- Covers the handle of a valve lever so that it is comfortable to push and its colour, green, marks the pump valve.
- The lever is a zinc-plated steel strap, 9 x 2.5 mm. From its flat eye it rises at 36° for 12.5 mm, bends back through 40° on a 5 mm inside radius, then runs straight for 22.5 mm to a half-round end.
- The foot of the rise must stay bare, next to the lock nut and spanner.
- Hands push sideways, normally with 13 to 19 N, at worst with 100 N.
- It must not slide off or turn on the strap.
- Workshop use, -20 to +60 °C, with resin wiped off before it cures.
- We need 20,000 yearly.

A sleeve pushed on from the end would have to stretch round the 40° bend, so the grip is moulded directly over the strap in green PVC. It covers the last 6.5 mm of the rise, the bend, the straight handle and the end. The flat strap stops it turning, and the bend stops it sliding straight off.

The wall is 1.05 mm all round, which makes the section about 11.1 x 4.6 mm. An even wall cools evenly and softens the steel's edges without making the handle bulky. Edges are rounded by the same 1.05 mm.

Each broad face is crowned by 0.1 mm toward its middle, which gives the mould some draft. The outer end follows the strap's half round, so no bare steel shows where the hand presses. The first 6 mm of the rise stays uncovered.

CAD program (build123d, mm):

```python
"""Pump grip."""

from build123d import *

LEVER_W = 9
LEVER_DROOP = 4
LEVER_RADII = (3, 5)
LEVER_T = 2.5
PUMP_LEVER = (11, 36, 12.5, 22.5)
GRIP_WALL, GRIP_ON_RISE = 1.05, 6.5


def lever_path(flat, angle, rise, handle):
    """Middle line of a lever from the end of its flat: bend, bare rise, covered rise, bend, handle."""
    with BuildLine():
        first = JernArc((flat, LEVER_T / 2), (1, 0), LEVER_RADII[0] + LEVER_T / 2, angle)
        bare = PolarLine(first @ 1, rise - GRIP_ON_RISE, angle)
        covered = PolarLine(bare @ 1, GRIP_ON_RISE, angle)
        second = JernArc(covered @ 1, covered % 1, LEVER_RADII[1] + LEVER_T / 2, -angle - LEVER_DROOP)
        end = PolarLine(second @ 1, handle, -LEVER_DROOP)
    return [line.edge() for line in (first, bare, covered, second, end)]


def strap(section, path):
    """A section swept along a lever's path and ended in a half round."""
    start, end = (Plane(edge @ t, x_dir=(0, 0, 1), z_dir=edge % t) for edge, t in ((path[0], 0), (path[-1], 1)))
    half = split(end * section, Plane.XY)
    with BuildPart() as part:
        sweep(start * section, Wire(path))
        revolve(half, Axis(end.origin, -end.y_dir), 180)
    return part.part


sizes = PUMP_LEVER

w, t = LEVER_W / 2 + GRIP_WALL, LEVER_T / 2 + GRIP_WALL
with BuildSketch() as section:  # crowned for draft
    Polygon((w, -t), (w, t), (0, t + 0.1), (-w, t), (-w, -t), (0, -t - 0.1), align=None)
    fillet([v for v in section.vertices() if abs(v.X) > 1], GRIP_WALL)
path = lever_path(*sizes)
skin, core = strap(section.sketch, path[2:]), strap(Rectangle(LEVER_W, LEVER_T), path[1:])
with BuildPart() as part:
    add(skin)
    add(core, mode=Mode.SUBTRACT)

result = part.part
```
